In a breaker's trip release this moving part closes the magnetic circuit on a yoke face of 26/22 mm diameter, carries about 0.19 mWb, and flies 6 mm forward when released, driven by a spring of 90 N. Measured forward from the yoke's face, it must house a magnet and pole piece of up to 20.8 mm diameter and 6.6 mm total depth, flush with that face, and meet a fixed stop 24 mm away at the end of its stroke. A plunger with a 6.03 mm seat and a 7.9 mm shoulder behind it drives it, and a 6 mm reset rod, crossing 13.15 mm forward and 8.5 mm off the axis, must move with it both ways. A plate stands 13.5 mm from the axis; 3,000 a year are needed.

Flux has to pass from the magnet's back to the yoke, so the rear end is a cup of 26 mm outside and 22 mm bore, 6.6 mm deep. Its rim matches the yoke's face: 0.19 mWb through the wall's 151 mm² is 1.3 T, which low-carbon steel carries. The floor is 3.4 mm thick. C10C is annealed after turning, so that it takes up flux and gives it up easily. The rim is lapped and left unplated, because any gap there costs holding force.

In front of the cup a groove 6.3 mm wide takes the 6 mm reset rod with 0.3 mm of play. Its 9 mm neck clears the rod by 1 mm, and a 19 mm flange keeps the rod from leaving forward. The whole is 18 mm long, which leaves the 6 mm stroke before the stop.

The plunger is pressed into a 6 mm bore over 11.4 mm. Its shoulder bears on the cup's floor, so the spring's thrust doesn't rely on the press fit.

The model, in CadQuery:

```python
"""Armature: y = 0 on the yoke's face, forward is -y."""

import cadquery as cq

O = (0, 0)
YOKE_D = 26
YOKE_BORE = 22
MAGNET_T = 2
GLUE_LINE = 0.1
POLE_L = 4.5
CUP_DEPTH = POLE_L + GLUE_LINE + MAGNET_T
ARMATURE_L, ARMATURE_GROOVE, ARMATURE_NECK, ARMATURE_FLANGE = 18, (-16.3, -10), 9, 19
PLUNGER_SEAT = 6


def make_armature():
    edge = 0.2
    # the reset rod lies in the groove
    section = [
        (0, -ARMATURE_L),
        (ARMATURE_FLANGE / 2 - edge, -ARMATURE_L),
        (ARMATURE_FLANGE / 2, -ARMATURE_L + edge),
        (ARMATURE_FLANGE / 2, ARMATURE_GROOVE[0]),
        (ARMATURE_NECK / 2, ARMATURE_GROOVE[0]),
        (ARMATURE_NECK / 2, ARMATURE_GROOVE[1]),
        (YOKE_D / 2, ARMATURE_GROOVE[1]),
        (YOKE_D / 2, -edge),
        (YOKE_D / 2 - edge, 0),
        (0, 0),
    ]
    return (
        cq.Workplane("XY")
        .polyline(section)
        .close()
        .revolve(360, (0, 0, 0), (0, 1, 0))
        .copyWorkplane(cq.Workplane("ZX"))
        .pushPoints([O])
        .cboreHole(PLUNGER_SEAT, YOKE_BORE, CUP_DEPTH)
    )


result = make_armature()
```
